A robot's corner lamp needs a light-spreading window that also carries its LED board. The datum is the middle of the board's front face; the board has two 3.2 mm holes, 24 mm to each side, for 2.9 mm tapping screws from behind. The window is bonded to the floor of a recess in the ABS cover, 32 mm high at the skin, 24 mm at the floor and 4 mm deep. That floor lies 16.5 mm ahead of the board at the middle. Toward the robot's nose, which is on the left as seen from outside, it curves back at 455 mm radius, centred 71 mm toward the side; toward its side it bends at 34 mm radius, centred 15.5 mm out, then runs straight at 33 degrees. It leans back by 3 degrees. A slot in it, 14 mm high, runs from 71 mm noseward to 65 mm sideward. It must survive knocks. Annual need: 600.

The window has to follow a bent, leaning surface and hold a board behind it, so it is injection moulded in one piece. Opal polycarbonate spreads the light of single LEDs and takes knocks.

Seen from the front it is about 150 × 20 mm. That covers the slot with almost 3 mm of bonding land above and below, and about 4 mm at the tighter end. The wall is 2.85 mm, which with the bond line puts the front 1 mm below the cover's skin, out of the way of scrapes.

Two posts reach back through the slot to the board. They are about 12 and 17 mm long, because the surface curves away while the board is flat. Each is 5.9 mm across at its tip with a tapered hole, 2.5 mm at the mouth, in which the screws cut their own thread. The holes stop at the window's back, so the front stays whole.

The edges have 1 degree of draft, and the posts taper toward their tips, so everything draws in one direction.

The model, in build123d:

```python
"""Left lens. It shines along z, with y up and x toward the robot's side; the middle of the board's front face is at (0, 0, 433)."""

import math
from build123d import *

LOW = (Align.CENTER, Align.CENTER, Align.MIN)
SIDES = (1, -1)  # left, right
GLUE = 0.15  # bond line


def tan(angle):
    return math.tan(math.radians(angle))


def polar(radius, angle, about=(0, 0)):
    return about[0] + radius * math.cos(math.radians(angle)), about[1] + radius * math.sin(math.radians(angle))


def corners_of(length, width, about=(0, 0)):
    return sorted({(about[0] + a * length / 2, about[1] + b * width / 2) for a in SIDES for b in SIDES})


BODY_R, HALF_W, CORNER_R = 466, 362, 45
SEAM_Z = 92
LEAN = 3  # the covers lean in, degrees
FORM_DRAFT = 1.2  # deck and sides fall away toward the nose
PANEL_X = 180
LAMP_RECESS = (280, 487, 224, 32, 4, 45, 10)
LAMP_ANGLE, LAMP_OFFSET = 56, -71  # the way a corner lamp faces, and its middle beside that radius
LENS_L, LENS_H, LENS_T = 150, 20, 3
LAMP_BOARD_AT = 433
LAMP_SCREWS = 48
SIDE_FACING = 90 - FORM_DRAFT
SIDE_FROM_CENTRE = Vector(PANEL_X, HALF_W).dot(Vector(polar(1, SIDE_FACING)))


def plan(inset, waist):
    """The body seen from above: arcs about the centre between the sides, which are flat along the panels if waist is set."""
    widest = (SIDE_FROM_CENTRE - inset) / math.cos(math.radians(FORM_DRAFT))
    narrow = widest - 2 * BODY_R * tan(FORM_DRAFT)
    with BuildSketch() as outline:
        Circle(BODY_R - inset)
        Polygon((0, widest), (-2 * BODY_R, narrow), (-2 * BODY_R, -narrow), (0, -widest), (2 * BODY_R, -narrow), (2 * BODY_R, narrow), align=None, mode=Mode.INTERSECT)
        fillet([v for v in outline.vertices() if min(abs(v.X), abs(v.Y)) > 1], CORNER_R - inset)
        if waist:
            Rectangle(3 * BODY_R, 2 * (HALF_W - inset), mode=Mode.INTERSECT)
    return outline.sketch


def hull(inset, bottom, top):
    """The leaning body between two heights, set in from the skin."""
    with BuildPart() as body:
        loft([Pos(0, 0, z) * plan(inset + (z - SEAM_Z) * tan(LEAN), False) for z in (bottom, top)], ruled=True)
    return body.part


def lamp_plane(side):
    """Faces the way a corner lamp shines, through the robot's axis."""
    along = side * LAMP_ANGLE + 90
    return Plane((*polar(side * LAMP_OFFSET, along), LAMP_RECESS[2]), x_dir=(*polar(1, along), 0), z_dir=(*polar(1, side * LAMP_ANGLE), 0))


def behind_lens(side, inset):
    return lamp_plane(side).location.inverse() * hull(inset, LAMP_RECESS[2] - 60, LAMP_RECESS[2] + 60)


side = 1

posts, back = [(x, y, LAMP_BOARD_AT) for x, y in corners_of(LAMP_SCREWS, 0)], behind_lens(side, LAMP_RECESS[4] - GLUE)
with BuildPart() as cores:
    with Locations(*posts):
        Cone(1.26, 0.94, 30, align=LOW)
    add(back, mode=Mode.INTERSECT)
with BuildPart() as lens:
    with BuildSketch(Plane.XY.offset(LAMP_BOARD_AT - 40)):
        RectangleRounded(LENS_L + 1.5, LENS_H + 1.5, 6)
    extrude(amount=70, taper=1)
    add(back, mode=Mode.SUBTRACT)
    with Locations(*posts):
        Cone(2.95, 3.3, 30, align=LOW)
    add(behind_lens(side, LAMP_RECESS[4] - LENS_T), mode=Mode.INTERSECT)
    add(cores.part, mode=Mode.SUBTRACT)

result = lens.part
```
